Once the coils of a motor are in their slots, something has to close each mouth so that no wire can slip out toward the rotor or touch the tooth tips, at 460 V and up to 120 °C. Inside its insulating film the slot is 6.3 mm wide at 48 mm from the motor's axis and widens outward by 7.5 degrees a side; the mouth is 2.6 mm wide, the core is 100 mm long, and the film reaches 3 mm past each end but leaves the mouth open. The piece goes in endwise together with the coils and is varnished in place, 24 to a motor and 72,000 a year.

A flat strip would close the mouth but leave a path to the steel along both of its edges. I fold the strip into a channel instead. Its floor lies behind the tooth tips and bridges the 2.6 mm mouth, and its legs lap inside the slot's film by nearly 4 mm, so the wires are wrapped all round.

Polyester film of 0.3 mm is stiff enough once folded and takes little room from the copper. The channel is 4 mm high. Its legs lean outward with the slot, so the widening sides keep it from coming out toward the bore, and the corners are rounded to 0.8 mm.

It is 106 mm long, level with the film at both ends. The blank is a die-cut rectangle with two folds.

CAD program (OpenSCAD, mm):

```openscad
// Slot wedge.

$fn = 96;

CORE_L = 100;
SLOTS = 24;
SLOT_R = 5;
SLOT_AT = 60;
SLOT_SIDE = 11.5;
LINER_T = 0.3;
LINER_OUT = 3;
WEDGE_H = 4;
WEDGE_R = 0.8;

eps = 0.01;

function polar(r, angle) = r * [cos(angle), sin(angle)];

// A round-bottomed slot between parallel teeth, on the +x side.
module stator_slot(inset, side = SLOT_SIDE) {
    half = 180 / SLOTS;
    r = SLOT_R - inset;
    b = polar(r, 90 + half);
    d = polar(side, 180 + half);
    translate([SLOT_AT, 0])
        hull() {
            circle(r);
            polygon([b, b + d, [b.x + d.x, -b.y - d.y], [b.x, -b.y]]);
        }
}

module lined_slot() {
    offset(r = WEDGE_R)
        offset(delta = -WEDGE_R)
            stator_slot(LINER_T);
}

WEDGE_X = SLOT_AT + polar(SLOT_R - LINER_T, 90 + 180 / SLOTS).x + polar(SLOT_SIDE, 180 + 180 / SLOTS).x;

// A channel behind the tips of the teeth, whose legs lap inside those of the liner.
module wedge_section() {
    intersection() {
        difference() {
            lined_slot();
            offset(delta = -LINER_T)
                lined_slot();
        }
        translate([WEDGE_X - eps, -SLOT_R])
            square([WEDGE_H + eps, 2 * SLOT_R]);
    }
}

translate([0, 0, -LINER_OUT])
    linear_extrude(height = CORE_L + 2 * LINER_OUT)
        wedge_section();
```
